A cover is drawn to the wall by four sliding levers, and each lever needs a base that takes its forces off the thin rail behind the cover: 80,000 bases a year. Measured outward from the cover's centreline, the rail's flat face runs from 117.4 to 220 mm. An M6 screw with a head 12 mm across and 4.6 mm high enters from the front and must slide between 144 and 162 mm, held from behind at its head with 1670 N. The lever is a channel, 29 mm wide inside with 3 mm sides, straddling the base. Its heel follows 20 mm inboard of the screw and pushes forward with about 1340 N. Everything stays within 50 mm of the rail, in a dry indoor box.

Two opposed forces close together are best met in one stiff piece, so the base is a hat section in 2.5 mm S235, 100 mm long and 48 mm wide. The crown holds the screw head and the flanges carry the heel; the rail is left with the difference, about 330 N, and with the moment of the 20 mm between them: 1340 N x 20 mm, about 27 N m about the screw, which the welds must carry too.

The crown is 23 mm wide outside, which leaves 3 mm to the lever on each side and 18 mm inside for the 12 mm head. Its 10 mm of inside height swallows the head. The flange bends end 14 mm from the centreline, just short of the lever's sides at 14.5 mm, so the heel stands on flat metal. The slot is 6.6 mm wide and 24.6 mm long, and its ends stop the slide. It sits 17 mm inboard of the middle, because the base runs from 120 mm, under the heel's innermost position, out to 220 mm for the welds. The die bends first and pierces afterwards, which keeps the slot's width true.

CAD program (CadQuery, mm):

```python
"""Clamp seat. A hat section that takes the pull of the screw and the push of the lever's heel off the rail.

The origin lies on the rail's face at the middle of the seat, 170 mm from the cover's centreline.
Y points rearward from the rail, Z outboard.
"""

import cadquery as cq

RAIL_X = 115
RAIL_W = 105
SCREW_X = 162
CLAMP_SLIDE = 18
SLOT_W = 6.6
SEAT_L, SEAT_W, SEAT_H, SEAT_T, CROWN_W = 100, 48, 12.5, 2.5, 23
SLOT_X = SCREW_X - CLAMP_SLIDE / 2
SEAT_X = RAIL_X + RAIL_W - SEAT_L / 2


def hat_line(width, crown, foot, top):
    half = [(width / 2, foot), (crown / 2, foot), (crown / 2, top)]
    return half + [(-x, y) for x, y in half[::-1]]


UPPER_LINE = hat_line(SEAT_W, CROWN_W, SEAT_T, SEAT_H)
LOWER_LINE = hat_line(SEAT_W, CROWN_W - 2 * SEAT_T, 0, SEAT_H - SEAT_T)


def at_crown(edge):
    """True for the bends, false for the free edges of the flanges."""
    return abs(edge.Center().x) < CROWN_W / 2 + 0.1


seat = (
    cq.Workplane("XY")
    .polyline(UPPER_LINE + LOWER_LINE[::-1])
    .close()
    .extrude(SEAT_L / 2, both=True)
)

# Sheet bends with an inside radius of one thickness
seat = (
    seat.edges("|Z")
    .filter(lambda e: at_crown(e) and 0.1 < e.Center().y < SEAT_H - 0.1)
    .fillet(SEAT_T)
)
seat = seat.edges("|Z and (>Y or <Y)").filter(at_crown).fillet(2 * SEAT_T)

slot = (
    cq.Workplane("XZ", origin=(0, SEAT_H, SLOT_X - SEAT_X))
    .slot2D(CLAMP_SLIDE + SLOT_W, SLOT_W, 90)
    .extrude(SEAT_T)
)

result = seat.cut(slot)
```
